A hinged battery door is held shut by a quarter-turn handle, and we need the piece that the handle turns. Datum: the handle's axis and the shoulder at the inner end of its spindle. Beyond the shoulder is an 8 mm square, 2.7 mm long, with an M4 thread in its end for a screw and a 12 mm washer. The frame has a fixed 6 mm pin, parallel to the axis and 25 mm from it, toward the truck's midline. The plate that carries the pin ends 1.5 mm short of the shoulder, and the pin reaches 4.5 mm beyond the shoulder. The door's free edge opens away from the midline, and a pull of 100 N must not open it. A 90° turn must free the pin completely. The battery begins 9.5 mm behind the shoulder, and the screw head and washer need 3.5 of that. Dry indoor use, 300 a year.

The door pulls the handle away from the pin, so the piece needs a finger on the pin's far side. A flat hook does that: 3 mm S235, laser cut. At 3 mm it is just thicker than the 2.7 mm square is long, so the washer clamps the hook and not the spindle's end. The hole is 8.2 mm square.

The slot is open on one side and its floor stops the pin level with the axis, which also ends the handle's turn. The far finger has 0.3 mm of play, so the door does not rattle much. The near side has 3 mm, because the pin moves inward across the slot as the hook swings away.

The finger is 6 mm wide. A 100 N pull acts 3 mm from its root and bends it to about 17 MPa. The bridge over the slot, also 6 mm wide, works harder: its middle is 6 mm from the pull, so it sees 33 MPa of bending and 6 of tension. That makes 39 MPa, a sixth of the yield of S235.

The part in FreeCAD (millimetres):

```python
"""Latch hook."""

import math
import FreeCAD as App
import Part
from FreeCAD import Vector

LATCH_SQUARE = 8
HOOK_T = 3
LATCH_REACH = 25
LATCH_PIN = (6, 10)


def outline(points):
    """A polygon; a third number rounds that corner."""
    corners = [Vector(x, y, 0) for x, y, r in points]
    arcs = []
    for i, (x, y, r) in enumerate(points):
        corner = corners[i]
        u = (corners[i - 1] - corner).normalize()
        v = (corners[(i + 1) % len(corners)] - corner).normalize()
        half = u.getAngle(v) / 2
        setback = r / math.tan(half)
        middle = corner + (u + v).normalize() * (r / math.sin(half) - r)
        arcs.append((corner + u * setback, middle, corner + v * setback))
    edges = []
    for i, (start, middle, end) in enumerate(arcs):
        edges.append(Part.LineSegment(arcs[i - 1][2], start).toShape())
        edges.append(Part.Arc(start, middle, end).toShape())
    return Part.Face(Part.Wire(edges))


def make_latch_hook():
    """It reaches along -X, with its slot open toward -Y. The handle's axis is Z; the washer lies on Z = 0, and the spindle's shoulder on Z = 3."""
    r, near, far = LATCH_PIN[0] / 2, 6 - LATCH_REACH, -LATCH_REACH - LATCH_PIN[0] / 2 - 0.3
    hook = outline([(9, -9, 8), (9, 9, 8), (far - 6, 9, 6), (far - 6, -7, 2), (far, -7, 1), (far, r, 1), (near, r, 1), (near, -9, 2)]).extrude(Vector(0, 0, HOOK_T))
    side = LATCH_SQUARE + 0.2
    return hook.cut(Part.makeBox(side, side, HOOK_T, Vector(-side / 2, -side / 2, 0)))


result = make_latch_hook()
Part.show(result)
```
